- Carries a turning hub through a boat's side at the waterline, and must come out as a unit for new seals.
- Datum: inboard face of the inner bearing; distances outboard.
- Bearings, 24 mm outside and 5 mm wide, are tight on an aluminium hub at 0 to 5 and 36 to 41.
- Two lip seals, 26 mm outside and 6 mm wide, run on the hub's hard sleeve, usable from 41 to 58.
- The boat's side holds a bonded sleeve, 33.1 mm bore, from 13 to 33. Inboard of it a frame continues the bore down to 0.
- An M4 set screw comes down through the frame at 8.5. It alone holds the part.
- A rotor's skirt, 25 mm across, turns from 59 outward, and its 26 mm tube begins at 63.
- No water may pass around the outside.
- Bearing loads stay under 150 N. Muddy water. 40 a year.

All its surfaces are round and share one axis, so it is turned, from PVC rod in two chuckings. PVC does not corrode and needs no coating.

A 33 mm spigot slides into the wall, and a 39 mm shoulder stops on the end of the bonded sleeve. An O-ring, 2 mm thick, sits in a groove with a 30 mm floor. The gap to the sleeve is 1.55 mm, so the ring is squeezed by 22 %. A second groove, 4.2 mm wide, takes the set screw at any angle.

Inside, each bearing goes in from its own end to a 24.02 mm seat, where its outer ring can slide. PVC grows more than the aluminium hub, about 0.05 mm over 36 mm for 30 K, so the land between the seats stands 0.15 mm clear of each bearing.

The 26 mm seal bore starts at 46. The two seals fill it to 58, and the last 4 mm forms a mouth around the rotor's skirt, a labyrinth against weed. Outside, the collar tapers to 31 mm and ends at 62, 1 mm short of the tube.

CAD program (FreeCAD, mm):

```python
"""Collar."""

import FreeCAD as App
import Part
from FreeCAD import Vector

HULL_W = 216
SKIRT_L = 4
COLLAR_END, COLLAR_D, COLLAR_TIP_D = 137, 39, 31
COLLAR_X, COLLAR_SPIGOT, COLLAR_BORE = 75, 33, 21
ORING_X = 101
ORING_BORE = 30
ORING_SLOT = 2.7
LOCK_X = 83.5
LOCK_GROOVE = 29
LOCK_SLOT = 4.2
BEARING_D = 24
BEARING_W = 5
BEARING_XS = (COLLAR_X, 111)
SEAT_D = BEARING_D + 0.02
BEARING_FLOAT = 0.15
HUB_SEAL = (17, 26, 6)
HUB_SEAL_X = COLLAR_END - SKIRT_L - HUB_SEAL[2]


def turned(*outline):
    """Half a section, from (diameter, z) corners, to revolve about z."""
    points = [Vector(d / 2, 0, z) for d, z in outline]
    return Part.Face(Part.makePolygon(points + points[:1]))


COLLAR_L, COLLAR_SHOULDER = COLLAR_END - COLLAR_X, HULL_W / 2 - COLLAR_X
COLLAR_SEATS, COLLAR_GLAND = (BEARING_W + BEARING_FLOAT, BEARING_XS[1] - BEARING_FLOAT - COLLAR_X), HUB_SEAL_X - HUB_SEAL[2] - COLLAR_X
COLLAR_OUTSIDE = [(COLLAR_SPIGOT - 2, 0), (COLLAR_SPIGOT, 1), (COLLAR_SPIGOT, COLLAR_SHOULDER), (COLLAR_D, COLLAR_SHOULDER), (COLLAR_D, COLLAR_SHOULDER + 3),
                  (COLLAR_TIP_D + 1, COLLAR_SHOULDER + 16), (COLLAR_TIP_D, COLLAR_L)]
COLLAR_INSIDE = [(BEARING_D + 0.8, 0), (SEAT_D, 0.4), (SEAT_D, COLLAR_SEATS[0]), (COLLAR_BORE, COLLAR_SEATS[0]), (COLLAR_BORE, COLLAR_SEATS[1]), (SEAT_D, COLLAR_SEATS[1]),
                 (SEAT_D, COLLAR_GLAND - 0.3), (BEARING_D + 0.6, COLLAR_GLAND), (HUB_SEAL[1], COLLAR_GLAND), (HUB_SEAL[1], COLLAR_L - 1.5), (HUB_SEAL[1] + 1, COLLAR_L)]
COLLAR_GROOVES = [(LOCK_X - COLLAR_X, LOCK_GROOVE, LOCK_SLOT), (ORING_X - COLLAR_X, ORING_BORE, ORING_SLOT)]  # middle, floor, width

collar = turned(*COLLAR_OUTSIDE, *COLLAR_INSIDE[::-1]).revolve(Vector(0, 0, 0), Vector(0, 0, 1), 360)
for z, floor, width in COLLAR_GROOVES:
    base = Vector(0, 0, z - width / 2)
    ring = Part.makeCylinder(COLLAR_D / 2, width, base).cut(Part.makeCylinder(floor / 2, width, base))
    collar = collar.cut(ring)

result = collar
Part.show(result)
```
